This is the watertight floor of a clear acrylic drink tube on a serving robot; with two tubes a robot, 20 are needed a year. The tube is 90 mm outside and 84 inside, give or take its casting scatter, and the floor rests in a 91.4 mm seat with a 54 mm opening below; inside stands a pump 72 mm across, whose M12 outlet stem, 39 mm long from the pump's foot, passes down the centre into a valve that takes 14 mm of thread and pulls the pump down, while its 6 mm lead comes out 20 mm off centre. It carries 2 kg of juice, must be safe with food, and is washed after every event.

The tube must never leak, so I cement it, and that asks for acrylic on both sides; acetal wouldn't bond. The base is turned from black cast rod, which hides the pump's fittings.

The stem settles the thickness: 39 less 14 mm of thread leaves 25. The lower 21 mm is 90 across, like the tube, and the tube's end stands on it. Above, a 4 mm spigot of 82.6 mm centres the tube. Its 0.7 mm gap all round takes up the casting scatter and fills with cement.

A 12.5 mm hole passes the stem, and a 7 mm hole passes the lead. One O-ring, 55 x 2.5, lies round both, in a groove 3 wide and 2 deep. The valve pulls the pump's foot onto it and squeezes it by 0.5 mm, so a single ring seals outlet and lead.

In a 6 mm hole, no wider than itself, the lead would jam in the 25 mm depth. The 7 mm hole gives the lead 0.5 mm all round and still leaves 4 mm of acrylic to the ring's groove.

CAD program (OpenSCAD, mm):

```openscad
// Tube base.

$fn = 180;
eps = 0.01;

TUBE_D = 90;
TUBE_WALL = 3;
TUBE_BORE = TUBE_D - 2 * TUBE_WALL;
TUBE_PLUG = TUBE_BORE - 1.4;
BASE_FLANGE = 21;
BASE_H = 25;
PUMP_RING = [55, 2.5];  // seals round the pump's outlet and lead
PUMP_GROOVE = [3, 2];
PUMP_HOLE = 12.5;
PUMP_LEAD_HOLE = 7;  // the lead is 6 and must slide through
PUMP_LEAD_AT = 20;
BASE_OUTLINE = [
    [TUBE_PLUG / 2 - 1, BASE_H],
    [TUBE_PLUG / 2, BASE_H - 1],
    [TUBE_PLUG / 2, BASE_FLANGE],
    [TUBE_D / 2, BASE_FLANGE],
    [TUBE_D / 2, 0]
];

module hole(d) {
    translate([0, 0, -eps])
        cylinder(d = d, h = BASE_H + 2 * eps);
}

module base() {
    difference() {
        rotate_extrude()
            difference() {
                polygon(concat([[0, BASE_H]], BASE_OUTLINE, [[0, 0]]));
                translate([PUMP_RING[0] / 2, BASE_H - PUMP_GROOVE[1]])
                    square([PUMP_GROOVE[0], PUMP_GROOVE[1] + eps]);
            }
        hole(PUMP_HOLE);
        translate([0, -PUMP_LEAD_AT, 0])
            hole(PUMP_LEAD_HOLE);
    }
}

base();
```
